A small paraffin stove stands on four corner legs, 4,000 a year in all. Each leg also joins the corner of the base wall.

The wall is 1.5 thick and 141 × 98 outside. Each corner is cut off by a 45 degree face, 16.4 wide. Heights are from the ground. The wall has 3.3 holes at heights 21 and 41: one pair in the middle of the corner face, and one pair on each adjoining side, 6.4 from the fold. The wall's lower edge is at 6, and at 3.5 along front and back. The tank's top plate lies on the wall from 56 to 58, its edge 0.4 inside the wall's outer face.

Allow 73 N for the stove with a pot; on rough ground two legs may carry it all. Stance matters: the stove should stand on its outermost corners. Hands will touch the legs.

The leg wraps the wall's corner from outside, so it takes the same three faces: 1.5 mm stainless 304, laser cut, with two 45 degree folds and black paint.

It is 57 high. That lifts the wall off the ground and covers half the edge of the tank plate. The wings are 14.5 long, enough for a row of holes 7 from the fold. Below, each wing is cut away at 45 degrees, up to 13 high, so that only the corner face and its folds touch the ground. The wings' outer corners are rounded to 8 for the hands.

Six blind rivets of 3.2 hold it. Its holes are 3.8, because two folds never land exactly on the wall's holes, and the 6.5 rivet heads still cover them. At 37 N a leg, the 17.7 × 1.5 foot sees 1.4 MPa.

The model, in CadQuery:

```python
"""Leg."""

from math import radians, sqrt, tan
import cadquery as cq

SHEET = 1.5
BASE_CUT = 12.5
LEG_H, LEG_WING, LEG_KNEE, LEG_R = 57, 14.5, 13, 8
RIVET_ROWS, RIVET_OUT = (21, 41), 7
LEG_HOLE = 3.8  # under the rivets' heads; it takes up the scatter of the folds
LEG_FACE = BASE_CUT / sqrt(2)
# on the right wing's outer face: x out along the wing, y up, normal into the sheet
WING_PLANE = cq.Plane(origin=(LEG_FACE, 0, 0), xDir=(1, -1, 0), normal=(-1, -1, 0))

run = LEG_WING / sqrt(2)
x, y = LEG_FACE + run - SHEET / sqrt(2), -run - SHEET / sqrt(2)
knee = LEG_FACE - SHEET * tan(radians(22.5))
blank = (
    cq.Workplane("XY")
    .polyline([
        (-LEG_FACE - run, -run), (-LEG_FACE, 0), (LEG_FACE, 0), (LEG_FACE + run, -run),
        (x, y), (knee, -SHEET), (-knee, -SHEET), (-x, y),
    ])
    .close()
    .extrude(LEG_H)
    .edges("|Z and >>Y[-2]").fillet(SHEET)  # inside of the folds
    .edges("|Z and >Y").fillet(2 * SHEET)  # outside of the folds
)

wing = (
    cq.Sketch()
    .polygon([(SHEET, 0), (LEG_WING, LEG_KNEE), (LEG_WING, LEG_H), (SHEET, LEG_H), (SHEET, 0)])
    .vertices(">X")
    .fillet(LEG_R)
)
cut = (
    cq.Workplane(WING_PLANE)
    .moveTo(SHEET, 0)
    .rect(LEG_WING, LEG_H, centered=False)
    .extrude(SHEET)
    .cut(cq.Workplane(WING_PLANE).placeSketch(wing).extrude(SHEET))
)

mid_rivets = (
    cq.Workplane("XZ")
    .pushPoints([(0, z) for z in RIVET_ROWS])
    .circle(LEG_HOLE / 2)
    .extrude(2 * SHEET)
)
wing_rivets = (
    cq.Workplane(WING_PLANE)
    .pushPoints([(RIVET_OUT, z) for z in RIVET_ROWS])
    .circle(LEG_HOLE / 2)
    .extrude(2 * SHEET)
)

leg = (
    blank
    .cut(cut)
    .cut(cut.mirror("YZ"))
    .cut(mid_rivets)
    .cut(wing_rivets)
    .cut(wing_rivets.mirror("YZ"))
)

result = leg
```
